An open-topped oil tank, 650 × 530 mm outside with 3 mm walls, needs a frame round its mouth to which the lid is screwed. The lid carries the motor and pump, about 240 kg in all, and lifts off with them.

Datum: the tank's centre, x along the 650 mm side.

- Lid 9.5 mm, gasket 2.5 mm thick as fitted.
- 14 M8 × 20 screws lie on a rectangle 18 mm inside the tank's outer faces, 153.5 mm apart along x and 164.7 mm along y. They go in with medium-strength thread lock.
- Units under the lid must pass through as it lifts: a strainer reaches x = +284, a filter bowl x = −288 and y = +222.
- Oil-tight to the tank; splashing hydraulic oil inside.
- Quantity: 40 a year.

A flat ring of S235 plate, cut by laser and welded on top of the walls, gives the gasket one continuous face. Four strips would put a joint at each corner.

The screws set the thickness. Of their 20 mm, lid and gasket take 12, so 8 mm is left for thread, and 7.94 mm plate uses all of it. The 14 holes are tapped M8 straight into the ring, with no loose nuts inside the tank. They open into the tank below, and the thread lock on the screws keeps oil from climbing the threads to the heads.

Outside, the ring measures 656 × 536 mm. It stands 3 mm proud of the walls all round, which makes a ledge for a fillet weld from outside. The opening is 584 × 464 mm. That clears the strainer by 8 mm and the filter bowl by 4 along x and 10 along y, and still leaves 15 mm from each screw's centre to the inner edge for the gasket. It is painted with the tank.

The part in FreeCAD (millimetres):

```python
"""Tank rim. The tank's centre lies at x = 695, y = 1430, and z = 0 on top of its walls."""

import FreeCAD as App
import Part
from FreeCAD import Vector

T8 = 7.94
TANK_X = (370, 1020)
TANK_Y = (1165, 1695)


def rim_bolts(x0, x1, y0, y1, along, across):
    """Evenly spaced round a rectangle."""
    return [(x0 + (x1 - x0) * i / along, y0 + (y1 - y0) * j / across) for i in range(along + 1) for j in range(across + 1) if i in (0, along) or j in (0, across)]


TANK_BOLTS = rim_bolts(TANK_X[0] + 18, TANK_X[1] - 18, TANK_Y[0] + 18, TANK_Y[1] - 18, 4, 3)


def rounded_rectangle(x0, x1, y0, y1, r):
    """Closed wire at z = 0 with corners of radius r."""
    up = Vector(0, 0, 1)
    return Part.Wire([
        Part.makeLine(Vector(x0 + r, y0, 0), Vector(x1 - r, y0, 0)),
        Part.makeCircle(r, Vector(x1 - r, y0 + r, 0), up, 270, 360),
        Part.makeLine(Vector(x1, y0 + r, 0), Vector(x1, y1 - r, 0)),
        Part.makeCircle(r, Vector(x1 - r, y1 - r, 0), up, 0, 90),
        Part.makeLine(Vector(x1 - r, y1, 0), Vector(x0 + r, y1, 0)),
        Part.makeCircle(r, Vector(x0 + r, y1 - r, 0), up, 90, 180),
        Part.makeLine(Vector(x0, y1 - r, 0), Vector(x0, y0 + r, 0)),
        Part.makeCircle(r, Vector(x0 + r, y0 + r, 0), up, 180, 270),
    ])


def tank_lid_face(hole, opening):
    wires = [rounded_rectangle(TANK_X[0] - 3, TANK_X[1] + 3, TANK_Y[0] - 3, TANK_Y[1] + 3, 4)]
    if opening:
        wires.append(rounded_rectangle(TANK_X[0] + 33, TANK_X[1] - 33, TANK_Y[0] + 33, TANK_Y[1] - 33, 10))
    for x, y in TANK_BOLTS:
        wires.append(Part.Wire(Part.makeCircle(hole / 2, Vector(x, y, 0))))
    return Part.makeFace(wires, "Part::FaceMakerBullseye")


rim = tank_lid_face(8, True).extrude(Vector(0, 0, T8))  # tapped M8

result = rim
Part.show(result)
```
